- Holds a row of cables that climb the inside of a machine's side wall.
- Datum: the wall's inner face. The wall is 1.5 mm sheet steel, painted after all welding.
- Cables: up to seven, 3 to 6 mm thick, in a row spread over 77 mm. Their centres are 45.5 mm off the wall.
- They are fastened with ordinary cable ties, up to 4.8 mm wide, and must not rub on a cut edge.
- Load: the cables' own weight and a tug by hand.
- Nothing else stands within 60 mm of the wall along the row and for 10 mm to each side of it.
- The outside of the wall must stay free of screws.
- 400 a year.

No screw may show outside, so the bar is welded to the wall. An angle of 1.5 mm DC01, the wall's own thickness, does that with one bend: a 20 mm flange lies on the wall and a shelf stands out from it.

The shelf ends 41.5 mm off the wall. The thickest cable comes to 42.5 mm, so the cables run past 1 mm clear of the edge, and a tie draws them up without a kink.

Five holes of 5.5 mm, 17 mm apart, take the ties 33 mm off the wall. Almost 6 mm of steel stays between each hole and the edge. Neighbouring cables can share a tie. The bar is 90 mm long, enough for the row of 77 mm. It is laser-cut, tumbled to round its edges, bent, and painted with the wall, which also covers the cut edge.

CAD program (FreeCAD, mm):

```python
"""Tie bar. The rising cables are tied to it."""

import FreeCAD as App
import Part
from FreeCAD import Vector
import math

X, Y, Z = Vector(1, 0, 0), Vector(0, 1, 0), Vector(0, 0, 1)
SHEET = 1.5
BEND = 2
RIGHT = 930
RISER_X = RIGHT - 47


def about(middle, size):
    return middle - size / 2, middle + size / 2


def spaced(count, pitch, middle=0):
    return [middle + (k - (count - 1) / 2) * pitch for k in range(count)]


def bores(d, span, *centres):
    return [Part.makeCylinder(d / 2, span[1] - span[0], Vector(x, y, span[0]), Z) for x, y in centres]


def folded(x, depth, height, t=SHEET):
    """The section of bent sheet."""
    outer = BEND + t  # also the centre of the bend, in y and z
    diagonal = math.sqrt(0.5)

    def line(a, b):
        return Part.LineSegment(Vector(x, *a), Vector(x, *b)).toShape()

    def bend(a, radius, b):
        middle = outer - radius * diagonal
        return Part.Arc(Vector(x, *a), Vector(x, middle, middle), Vector(x, *b)).toShape()

    return Part.Face(Part.Wire([
        line((0, height), (0, outer)),
        bend((0, outer), outer, (outer, 0)),
        line((outer, 0), (depth, 0)),
        line((depth, 0), (depth, t)),
        line((depth, t), (outer, t)),
        bend((outer, t), BEND, (t, outer)),
        line((t, outer), (t, height)),
        line((t, height), (0, height)),
    ]))


start, end = about(0, 90)
bar = folded(start, RIGHT - SHEET - RISER_X - 4, 20).extrude(X * (end - start))
result = bar.cut(bores(5.5, (0, SHEET), *[(x, 33) for x in spaced(5, 17)]))

Part.show(result)
```
